Ultraviolet light in a cabinet may burn only while its glass panes are shut. Each pane therefore needs a finger that presses a switch's lever as it comes down.

Datum: the pane's inner face and its top edge, with the pane shut.
- A steel wall runs 17 mm from the glass. The lever reaches out through it to 4.8 mm from the glass when free and 3.9 mm when held down, and is 4.4 mm wide.
- Free, the lever's tip stands about 52 mm above the pane's top edge. It must be held down to 44.8 mm.
- The pane rises 310 mm, and the finger must pass wall and lever freely.
- The lever must not be able to settle on top of the finger, as the light would then stay off.
- Lever force: under 2 N.
- Glass may not be drilled for it. UV-C and ethanol are present.
- 800 a year.

Glass that can't be drilled means a bonded part, and UV-C rules out most plastics. I cut a strip of 1.52 mm stainless 304, 20 mm wide, and bend it twice.

Its lower 40 mm is bonded to the pane: 800 mm² of adhesive for less than 2 N. The strip then stands up past the glass edge and turns inward as a toe, whose underside is 44.8 mm above that edge, where the lever has to be held. The toe reaches 13 mm from the glass. It covers the lever's tip by over 8 mm and still passes the wall with 4 mm to spare.

At the toe's end the strip turns up again, to 14 mm above the underside. A free lever stands only about 7 mm above it, so it meets this lip and can't slide in over the toe. The 20 mm width allows for sideways play of the pane. Tumbling takes off the sharp edges.

The model, in build123d:

```python
"""Striker. Bonded to the pane's inner face, which is y = 0; z = 0 is the underside of its toe, whose lip lets no lever get above it."""

from build123d import *

T, T_TOP, T_CLIP, T_PLATE = 1.21, 1.52, 1.9, 4.76  # stock sheet: 18, 16 and 14 gauge, 3/16 inch
BEND_R = {T: 1.5, T_TOP: 1.6, T_CLIP: 2, T_PLATE: 5}  # inside radii
WORK_Z = 890
BEARER_Z = WORK_Z - T_TOP
SASH_H = 560
SILL_T = 6
SHUT_Z = BEARER_Z + SILL_T
SWITCH_Z = 1488
STRIKER_W, STRIKER_LAP, STRIKER_TOE, STRIKER_LIP, STRIKER_Z = 20, 40, 13, 14, SWITCH_Z + 11.3


def folded(points, length, t=T, plane=Plane.XY):
    """Sheet bent along a centre line, as long to either side of the line's plane."""
    with BuildPart() as sheet:
        with BuildSketch(plane):
            with BuildLine():
                FilletPolyline(*points, radius=BEND_R[t] + t / 2)
            trace(line_width=t)
        extrude(amount=length / 2, both=True)
    return sheet.part


drop, mid = STRIKER_Z - SHUT_Z - SASH_H + STRIKER_LAP, T_TOP / 2

result = folded([(mid, -drop), (mid, mid), (STRIKER_TOE - mid, mid), (STRIKER_TOE - mid, STRIKER_LIP)], STRIKER_W, T_TOP, Plane.YZ)
```
